The last gear of a micro servo also forms its output shaft. Heights are from the gear's underside, on its axis.

- A 9-tooth pinion, module 0.2, profile shift +0.5, drives it at 4.15 mm centres over heights 0 to 2.4. The reduction is 31:9.
- A sensor shaft 1.0 mm across enters from below to height 2.2, with a flat 0.15 deep on its last 1.2 mm. It must turn with the gear and take its thrust.
- A 3.4 mm bearing bore runs from 2.5 to 3.95, in a boss 4.4 mm across.
- Arms with 20 serrations, 3.26 mm over the crests, sit between 4.35 and 6.55. Their 1.2 mm tapping screw goes 3.2 mm in.
- Fixed ribs from height 2.5 up must stop it 100 degrees either side of mid-travel; the roof is at 2.95 and the room 7.0 mm wide.
- Another wheel turns 0.35 mm below. A further gear spins loose on the sensor shaft; its hub, 1.5 mm across, ends 0.15 mm below.
- Loads: 24.5 mN m, and 25 N downwards.
- 500,000 a year.

Gear, journal and serrated shaft are one acetal moulding, which keeps them concentric and leaves no joint to slip.

The stall puts 24.5 / 3.1 = 7.9 N on the teeth. They are 2.4 mm wide and 6.74 mm over the tips, inside the 7.0 mm room. A 3.36 mm journal runs in the bearing with 0.04 mm of play.

The socket grips the sensor shaft by 0.02 mm. It is round at the mouth and has the flat higher up. Its floor, at 2.2 mm, stands on the shaft's tip and takes the 25 N. A 1.0 mm pilot hole, 3.7 mm deep, comes down from the top and leaves 0.65 mm of solid between the two.

The stop lug spans 35 degrees and stands on teeth that never reach the pinion. Its top, at 2.85 mm, clears the roof by 0.1 mm. Three gates on the underside are sunk in 0.25 mm dimples, so their stubs can't touch the wheel below.

The model, in CadQuery:

```python
"""Output gear."""

import math
import cadquery as cq

HEIGHT = 16.8
HIGH_SEAM = 10.2
WALL = 0.6
LEAD_IN, TIP_CHAMFER = 0.15, 0.1
SNUG = 0.02
SLIP = 0.05
RING_H = 0.4
DECK = HIGH_SEAM - 0.9
ROOF = HEIGHT - WALL
PRESSURE_ANGLE = 20
DEDENDUM, ROOT_ROUND, BACKLASH = 1.25, 0.3, 0.1  # in modules
OUTPUT_WHEEL = (0.2, 31, 0.34, 1)
WHEEL_W, THIRD_W, OUTPUT_W = 0.8, 1.1, 2.4
WHEEL_GAP = 0.35  # from one wheel to the next above it
END_PLAY = 0.1  # over the gear and its stop lug
JOURNAL_PLAY = 0.04
THRUST_H = 0.2
FIRST_Z = DECK + THRUST_H
SECOND_Z = FIRST_Z + WHEEL_W + WHEEL_GAP
THIRD_Z = SECOND_Z + WHEEL_W + WHEEL_GAP
OUTPUT_Z = THIRD_Z + THIRD_W + WHEEL_GAP
GATES, GATE_R, GATE_D, STUB_H = 3, 1.8, 0.4, 0.15
DIMPLE_D, DIMPLE_H = 1.2, 0.25  # the gates' stubs stay sunk in these
SHAFT_D, SHAFT_TOP, SHAFT_END_R = 3.3, 19.8, 0.5
SERRATIONS, SERRATION_DEPTH = 20, 0.08
BEARING_D = 3.4
JOURNAL_D = BEARING_D - JOURNAL_PLAY
SCREW_PILOT, SCREW_DEPTH = 1.0, 3.7
LUG_ANGLE, LUG_INNER_R, LUG_R = 35, 2.35, 3.35  # stop lug, on four teeth that never mesh
POT_AXLE_D = 1.0
POT_GRIP_L, POT_FLAT, POT_KEY_L = 2.2, 0.15, 1.2  # the length inside the output gear, and the flat on its end


def polar(radius, angle):
    return radius * math.cos(math.radians(angle)), radius * math.sin(math.radians(angle))


def sector(inner, outer, start, angle):
    """A piece of a ring about the origin."""
    middle, end = start + angle / 2, start + angle
    return (
        cq.Workplane("XY")
        .moveTo(*polar(inner, start))
        .lineTo(*polar(outer, start))
        .threePointArc(polar(outer, middle), polar(outer, end))
        .lineTo(*polar(inner, end))
        .threePointArc(polar(inner, middle), polar(inner, start))
        .close()
    )


def bore(diameter, depth, lead_in=LEAD_IN):
    """A flat-bottomed hole that runs down from the origin, with a chamfer at its mouth."""
    return (
        cq.Workplane("XZ")
        .polyline([(0, 0), (0, -depth), (diameter / 2, -depth), (diameter / 2, -lead_in), (diameter / 2 + lead_in, 0)])
        .close()
        .revolve(360, (0, 0), (0, 1))
    )


def dimples():
    """The hollows in a gear's underside, each round the stub of a gate."""
    stub_z = DIMPLE_H - STUB_H
    dimple = (
        cq.Workplane("XZ")
        .polyline([
            (0, 0),
            (DIMPLE_D / 2, 0),
            (DIMPLE_D / 2 - TIP_CHAMFER, DIMPLE_H),
            (GATE_D / 2, DIMPLE_H),
            (GATE_D / 2, stub_z),
            (0, stub_z),
        ])
        .close()
        .revolve(360, (0, 0), (0, 1))
        .val()
    )
    return cq.Workplane("XY").polarArray(GATE_R, 0, 360, GATES).eachpoint(lambda loc: dimple.moved(loc))


def teeth(gear):
    """A spur gear's outline with a tooth on +x: involute flanks and fully rounded roots."""
    module, count, shift, addendum = gear
    pressure = math.radians(PRESSURE_ANGLE)
    pitch_r = module * count / 2
    base_r = pitch_r * math.cos(pressure)
    tip_r = pitch_r + module * (shift + addendum)
    root_r = pitch_r + module * (shift - DEDENDUM)
    form_r = max(root_r + module * ROOT_ROUND, base_r)
    thickness = module * (math.pi / 2 + 2 * shift * math.tan(pressure) - BACKLASH / 2)

    def half_angle(radius):
        roll = math.acos(base_r / radius)
        return math.degrees(thickness / (2 * pitch_r) + math.tan(pressure) - pressure - math.tan(roll) + roll)

    radii = [form_r + (tip_r - form_r) * part for part in (0, 0.15, 0.35, 0.65, 1)]
    step = 360 / count
    outline = cq.Workplane("XY").moveTo(*polar(form_r, -half_angle(form_r)))
    for k in range(count):
        rising = [polar(r, k * step - half_angle(r)) for r in radii]
        falling = [polar(r, k * step + half_angle(r)) for r in reversed(radii)]
        outline = (
            outline
            .threePointArc(rising[1], rising[2])
            .threePointArc(rising[3], rising[4])
            .threePointArc(polar(tip_r, k * step), falling[0])
            .threePointArc(falling[1], falling[2])
            .threePointArc(falling[3], falling[4])
            .threePointArc(polar(root_r, (k + 0.5) * step), polar(form_r, (k + 1) * step - half_angle(form_r)))
        )
    return outline.close()


def serration(diameter, count=SERRATIONS, depth=SERRATION_DEPTH):
    """The fine rounded teeth of the output shaft."""
    middle, step = (diameter - depth) / 2, 180 / count
    outline = cq.Workplane("XY").moveTo(*polar(middle, -0.5 * step))
    for k in range(2 * count):
        crest = diameter / 2 - depth * (k % 2)
        outline = outline.threePointArc(polar(crest, k * step), polar(middle, (k + 0.5) * step))
    return outline.close()


lug, journal, top = (z - OUTPUT_Z for z in (ROOF - END_PLAY, HEIGHT + RING_H, SHAFT_TOP))
gear = (
    cq.Workplane("XY")
    .circle(JOURNAL_D / 2)
    .extrude(top)
    .faces(">Z")
    .edges()
    .fillet(SHAFT_END_R)
    .intersect(serration(SHAFT_D).extrude(top))
    .union(cq.Workplane("XY").circle(JOURNAL_D / 2).extrude(journal))
)

# Teeth, stop lug and the gates' dimples
gear = (
    gear
    .union(teeth(OUTPUT_WHEEL).extrude(OUTPUT_W))
    .union(sector(LUG_INNER_R, LUG_R, 180 - LUG_ANGLE / 2, LUG_ANGLE).extrude(lug))
    .cut(dimples())
)

# The socket is round where the sensor's shaft is bent most, and keyed above that.
# Its floor stands on the shaft's tip, so pushing on a horn takes no end play from the gear that spins on that shaft
socket_r = (POT_AXLE_D - SNUG) / 2
socket = bore(POT_AXLE_D - SNUG, POT_GRIP_L - POT_KEY_L + SLIP, TIP_CHAMFER).rotate((0, 0, 0), (1, 0, 0), 180)
key = (
    cq.Workplane("XY")
    .circle(socket_r)
    .extrude(POT_GRIP_L)
    .cut(
        cq.Workplane("XY", origin=(socket_r - POT_FLAT, 0, 0))
        .box(POT_AXLE_D, POT_AXLE_D, POT_GRIP_L, centered=(False, True, False))
    )
)
gear = gear.cut(socket).cut(key)

# pilot hole for the horn's 1.2 tapping screw
gear = gear.cut(bore(SCREW_PILOT, SCREW_DEPTH).translate((0, 0, top)))

result = gear
```
